- Closes the cell well under a toy robot, and carries the lower contacts. It opens only with a tool.
- Datum: centre of the well on the body's flat underside; x left, y rear, z up. The floor is at z = −13.
- Opening: about 54.5 by 55 mm. Side walls stand at x = ±29. The underside ends at y = −30.5 in front, and at −23 beside the walls; a caster's recess starts at y = 36. Stay above z = −9.
- M2.5 threads in the body at (0, ±25.8).
- Four C cells at (±13.3, ±13.5), lower ends at z = 6.5. Plus nubs, 7 mm wide and 1.5 high, point down at (13.3, −13.5) and (−13.3, 13.5). A reversed cell must not make contact there.
- Two 5 mm wide contact strips along y, centred at (±13.3, 0), undersides at z = 3.5. Each has a 2.2 mm hole at y = −2.4 and a 2.5 mm hole at y = 1.5.
- Load: four cells of 68 g, and drops.
- 50,000 a year.

This door is also a contact carrier, so its inside matters more than its outside. I mould it in ABS, with every peg, rib and hole along one direction.

The plate is 2 mm thick and 56.6 by 59 mm. It laps the opening and still leaves 0.7 mm to each side wall. Its 14 mm corners follow the body's curve in front. Two 2.8 mm holes take the M2.5 screws.

Each contact lies on a boss and a short rib at z = 3.5, located by a 2 mm peg and held by a small screw. Each screw's 5.6 mm pilot is 0.1 mm deeper than boss and plate together. In a plain plate it would leave a 1.6 mm hole, with the live tip of the 5 mm screw 0.8 mm inside; a wire from one hole to the other would short two cells. So a pad on the outside, 6 mm wide and 1 mm thick, closes each pilot and leaves 0.9 mm under it. The pads end at z = −3, well above the limit of −9. Two long ribs and one cross rib stiffen the plate, so that the cells and their contacts don't bow it.

At each plus place two ribs stand 8.6 mm apart and 1.25 mm above the cell's end plane. The 7 mm nub reaches between them. A reversed cell's flat end lands on the ribs and stays off the strip.

The model, in FreeCAD:

```python
"""Battery door. Ribbed, so that the cells' contacts don't bow it.
Drawn in its place in the robot: the brief's datum lies at (0, -10, 13) here."""

import math
import FreeCAD as App
import Part
from FreeCAD import Vector

WALL = 2
RIB_DRAFT = 0.7  # of bosses, ribs and bores
LEAN = math.tan(math.radians(RIB_DRAFT))
PIN_LEAN = math.tan(math.radians(0.6))  # of the mould's core pins
SMALL_PILOT, SMALL_BOSS = 1.75, 4.8
CAPTIVE_CLEAR = 2.8  # M2.5 pan heads, whose brass inserts sit in the body; only the clearance is used here
Z = Vector(0, 0, 1)
SIDES = (1, -1)  # left, right
FLOOR_Z = 13
DOOR_STAND = 3.5
CELL_X = 13.3
CELL_Y = 13.5
WELL_Y = -10
DOOR, DOOR_SCREW = (56.6, 59, 14), 25.8
CONTACT_HIGH = 3
CONTACT_PEG = -2.4
CONTACT_SCREW = 1.5
PAD_D, PAD_T = 6, 1  # on the outside, over the ends of the contact screws' pilots


def post(d, z0, z1, x=0, y=0, lean=LEAN):
    """A drafted round: d across at z0, and growing toward z1."""
    high = abs(z1 - z0)
    return Part.makeCone(d / 2, d / 2 + lean * high, high, Vector(x, y, z0), Vector(0, 0, z1 - z0))


def rib(x0, x1, y0, y1, z0, z1, lean=LEAN):
    """A drafted block: that size at z0, and growing toward z1."""
    (x0, x1), (y0, y1) = sorted((x0, x1)), sorted((y0, y1))
    ends = []
    for z, g in ((z0, 0), (z1, lean * abs(z1 - z0))):
        corners = [
            Vector(x0 - g, y0 - g, z),
            Vector(x1 + g, y0 - g, z),
            Vector(x1 + g, y1 + g, z),
            Vector(x0 - g, y1 + g, z),
        ]
        ends.append(Part.makePolygon(corners + corners[:1]))
    return Part.makeLoft(ends, True, True)


def pilot(d, depth, x=0, y=0):
    """The hole in which a screw forms its thread; no deeper than a core pin can stand."""
    return post(d, 0, -min(depth, 9 * d), x, y, lean=-PIN_LEAN)


LEAF_ROOT = 4.4
DOOR_BRIDGES = [
    App.Placement(Vector(side * CELL_X, WELL_Y, FLOOR_Z + DOOR_STAND), App.Rotation(Z, 90))
    for side in SIDES
]


def plus_guards(x, foot):
    """Two ribs beside a leaf: only a cell's plus nub reaches between them, so a cell that is put in backward makes no contact."""
    return [rib(x - 4, x + 4, side * 4.3, side * 5.5, CONTACT_HIGH + 1.25, foot) for side in SIDES]


foot, here = -DOOR_STAND - 0.5, Vector(0, WELL_Y, FLOOR_Z)

width, length, radius = DOOR
door = Part.makeBox(width, length, WALL, Vector(-width / 2, WELL_Y - length / 2, FLOOR_Z - WALL))
door = door.makeFillet(radius, [e for e in door.Edges if abs(e.Length - WALL) < 1e-6])

ribs = [rib(side * 4, side * 5.4, -19.4, 19.4, DOOR_STAND + 2, -0.5) for side in SIDES]
ribs.append(rib(-CELL_X, CELL_X, -0.7, 0.7, DOOR_STAND - 0.3, -0.5))
added = [r.translated(here) for r in ribs]
holes = []
for at, side in zip(DOOR_BRIDGES, SIDES):
    bridge = [
        post(SMALL_BOSS, 0, foot, CONTACT_SCREW),
        rib(-LEAF_ROOT, LEAF_ROOT, -1.1, 1.1, 0, foot),
        *plus_guards(-side * CELL_Y, foot),
        post(2, 1.2, -0.5, CONTACT_PEG),
        post(PAD_D, -DOOR_STAND - WALL - PAD_T, foot, CONTACT_SCREW),  # they keep the live screws shut in
    ]
    added += [s.transformed(at.toMatrix()) for s in bridge]
    holes.append(pilot(SMALL_PILOT, 5.6, CONTACT_SCREW).transformed(at.toMatrix()))
for way in SIDES:
    holes.append(Part.makeCylinder(CAPTIVE_CLEAR / 2, WALL, Vector(0, WELL_Y + way * DOOR_SCREW, FLOOR_Z - WALL)))

door = door.multiFuse(added).removeSplitter()
result = door.cut(holes).removeSplitter()
Part.show(result)
```
